- Front bumper of a desktop robot: it must feel a wall anywhere across the front and press one of two switches, or both.
- Datum: centre line, at a row of bolts, half way up the switch boards.
- Two switch boards, 1.6 thick and 15.2 wide, point forward at 19.5 mm to each side. Their stop edges are 11.5 mm ahead; each plunger should be met at 12.5, at rest. Beside each stop edge two ears, 12.6 mm apart and 18.4 over all, run on to 14.5 mm ahead. Under each board a connector block reaches 4.2 mm ahead.
- Over each board a clip-on sleeve, 18.8 wide, reaches from 2.8 to 14.8 mm ahead. It needs something under the board to snap on to, up to 16.9 wide inside it, and has a 6.2 mm slot in its front. From 11.9 mm ahead its sides are open for the board's ears and all the way down, and below the board its front is open too. The ears' rear edges, at 11.9, stop it from sliding off forward.
- Wheels: outer faces at ±39.3. A sensor board's nose, lower down, is 25.2 ahead.
- Stay within ±55 mm and 40 mm ahead.
- Load: 35 N on the middle. 10,000 a year.

Covering both wheels asks for about 79 mm; the bar is 98.5 mm wide with its ends turned back. Its face is 27.9 mm ahead in the middle, so it touches before the sensor board does even at full travel. The slight bow, of 240 mm radius, lets a flat wall meet it near the middle.

The wall is 2 mm thick and 7.2 high. Alone it would be soft, so a 1.5 mm web behind it makes a T nearly 11 mm deep. Between supports 39 mm apart, 35 N bends it with 341 N mm, about 9 MPa, which ABS takes with ease.

Two ribbed arms lead back to the switch boards. Each ends in a T, 8.8 mm wide, which presses the plunger and then meets the board's edge. Below it a tray, 16.6 wide and 1 thick, runs 0.2 mm under the board and gives the sleeve its edges to snap on to. The piece parts at half height, with 2° of draft on the visible wall.

CAD program (CadQuery, mm):

```python
"""Bumper bar. Its front points to -x; x = 0 lies 24.7 mm behind the row of bolts, and z = 0 is half way up the switch boards."""

import math
import cadquery as cq

LEFT, RIGHT = -1, 1
SIDES = (LEFT, RIGHT)
PCB_T = 1.6
PORT_Y = 19.5
BAR_FRONT, BAR_R, BAR_CORNER_Y, BAR_CORNER_R, BAR_END = -52.6, 240, 46.6, 4.5, (-33.9, 49.4)
BAR_T, BAR_UP, BAR_DOWN, BAR_DRAFT = 2, 4, 3.2, 2
WEB_X, WEB_T, WEB_CORNER_Y, WEB_END_Y = -41.9, 1.5, 42.2, 44.3
ARM_HALF, ARM_RIB, ARM_RIB_UP = 4, 1.1, 1.6
SLEEVE_FRONT = -39.5
SLEEVE_HALF = 9.4
SLEEVE_BOTTOM = -2.9
WINDOW_X = -36.6
SLEEVE_WALL = 1.1
GUIDE_PLAY = 0.2
TRAY_HALF = 8.3
TRAY_T = 1
TRAY_REAR = -30.3
NECK_HALF, PUSHER_HALF, PUSHER_X = 3, 4.4, -37.2
GUIDE_Z = PCB_T / 2 + GUIDE_PLAY


def both_sides(half):
    """An outline from its half at +y."""
    return [*half, *((x, -y) for x, y in reversed(half))]


def block(x0, x1, half, z0, z1):
    """A block that reaches equally far to both sides of y = 0."""
    return cq.Workplane("XY", origin=((x0 + x1) / 2, 0, (z0 + z1) / 2)).box(x1 - x0, 2 * half, z1 - z0)


def bar_side(inset, run_on=0):
    """The corner and the tip, at +y, of the bar's outer face, set in by so much."""
    end_x, end_y = BAR_END
    radius, y = BAR_R - inset, BAR_CORNER_Y - inset + 0.2 * inset
    x = BAR_FRONT + BAR_R - math.sqrt(radius ** 2 - y ** 2)
    return (x, y), (end_x + run_on, end_y - inset + 0.2 * run_on)


def wall_face(inset, run_on, tip_shift):
    """The centres of the corner's and the tip's rounding, at +y, on a face of the wall, and the normals that the corner joins."""
    (x, y), (tip_x, tip_y) = bar_side(inset, run_on)
    normal = cq.Vector(y - tip_y, tip_x - x).normalized()
    along = cq.Vector(normal.y, -normal.x)
    middle = cq.Vector(BAR_FRONT + BAR_R, 0)
    level = cq.Vector(x, y).dot(normal)
    reach = level - (BAR_CORNER_R - inset) - middle.dot(normal)
    spoke = normal * reach - along * math.sqrt((BAR_R - BAR_CORNER_R) ** 2 - reach ** 2)
    end_x = BAR_END[0] - abs(tip_shift)
    end = cq.Vector(end_x, (level + tip_shift - end_x * normal.x) / normal.y)
    return middle + spoke, end, spoke.normalized(), normal


def arc(centre, radius, start, end):
    """The first, middle and last point of an arc between two directions."""
    points = [centre + way.normalized() * radius for way in (start, start + end, end)]
    return [(p.x, p.y) for p in points]


def wall_plan(z):
    """The wall's outline at one level, narrowed by the draft."""
    narrow = abs(z) * math.tan(math.radians(BAR_DRAFT))
    tip_r, rear = 0.8, cq.Vector(1, 0)
    outer_corner, outer_tip, outer_spoke, outer_normal = wall_face(0, 0, -tip_r)
    inner_corner, inner_tip, inner_spoke, inner_normal = wall_face(BAR_T, 1, tip_r)
    points = both_sides([
        *arc(outer_corner, BAR_CORNER_R - narrow, outer_spoke, outer_normal),
        *arc(outer_tip, tip_r - narrow, outer_normal, rear),
        *arc(inner_tip, tip_r - narrow, rear, inner_normal * -1),
        *arc(inner_corner, BAR_CORNER_R - BAR_T + narrow, inner_normal, inner_spoke),
    ])
    outline = (
        cq.Workplane("XY", origin=(0, 0, z))
        .moveTo(*points[0])
        .threePointArc(points[1], points[2])
    )
    for i in range(3, len(points), 3):
        if i == len(points) // 2:
            outline = outline.threePointArc((BAR_FRONT + BAR_T - narrow, 0), points[i])
        else:
            outline = outline.lineTo(*points[i])
        outline = outline.threePointArc(points[i + 1], points[i + 2])
    return outline.threePointArc((BAR_FRONT + narrow, 0), points[0]).close().val()


wall = (
    cq.Workplane(obj=cq.Solid.makeLoft([wall_plan(z) for z in (-BAR_DOWN, 0, BAR_UP)], True))
    .faces("<Z or >Z").edges().fillet(0.5)
)

(web_x, web_y), (tip_x, tip_y) = bar_side(BAR_T / 2, -0.3)
web = (
    cq.Workplane("XY", origin=(0, 0, -WEB_T / 2))
    .moveTo(web_x, -web_y)
    .threePointArc((BAR_FRONT + BAR_T / 2, 0), (web_x, web_y))
    .lineTo(tip_x, tip_y)
    .lineTo(tip_x, -tip_y)
    .close()
    .extrude(WEB_T)
    .edges("|Z").edges("<X").fillet(BAR_CORNER_R - BAR_T / 2)
)
web = web.cut(
    cq.Workplane("XY", origin=(0, 0, -WEB_T))
    .polyline(both_sides([(WEB_X, WEB_CORNER_Y), (BAR_END[0], WEB_END_Y)]))
    .close()
    .extrude(2 * WEB_T)
)

neck_x, tray_z = SLEEVE_FRONT + SLEEVE_WALL + 0.05, -GUIDE_Z - TRAY_T
root, arm_end = BAR_FRONT + BAR_T, SLEEVE_FRONT - 0.05

# the arm, with a rib along each edge
arm = block(WEB_X - 1, arm_end, ARM_HALF, -WEB_T / 2, WEB_T / 2)
for rib in SIDES:
    plan = cq.Workplane("XY", origin=((root + arm_end) / 2, rib * (ARM_HALF - ARM_RIB / 2), 0))
    for height in (ARM_RIB_UP, tray_z):
        arm = arm.union(plan.rect(arm_end - root, ARM_RIB).extrude(height, combine=False, taper=1))

# the tray under the switch board, and the T that holds the sleeve and pushes the plunger
tee = [(SLEEVE_FRONT - 0.5, NECK_HALF), (neck_x, NECK_HALF), (neck_x, PUSHER_HALF), (PUSHER_X, PUSHER_HALF)]
arm = (
    arm
    .union(block(SLEEVE_FRONT - 0.5, WINDOW_X - 0.05, SLEEVE_HALF - 0.1, SLEEVE_BOTTOM + 0.1, -GUIDE_Z))
    .union(block(WINDOW_X - 1, TRAY_REAR, TRAY_HALF, tray_z, -GUIDE_Z))
    .union(
        cq.Workplane("XY", origin=(0, 0, -GUIDE_Z))
        .polyline(both_sides(tee))
        .close()
        .extrude(GUIDE_Z + WEB_T / 2)
    )
)

bar = wall.union(web)
for side in SIDES:
    bar = bar.union(arm.translate((0, side * PORT_Y, 0)))

result = bar
```
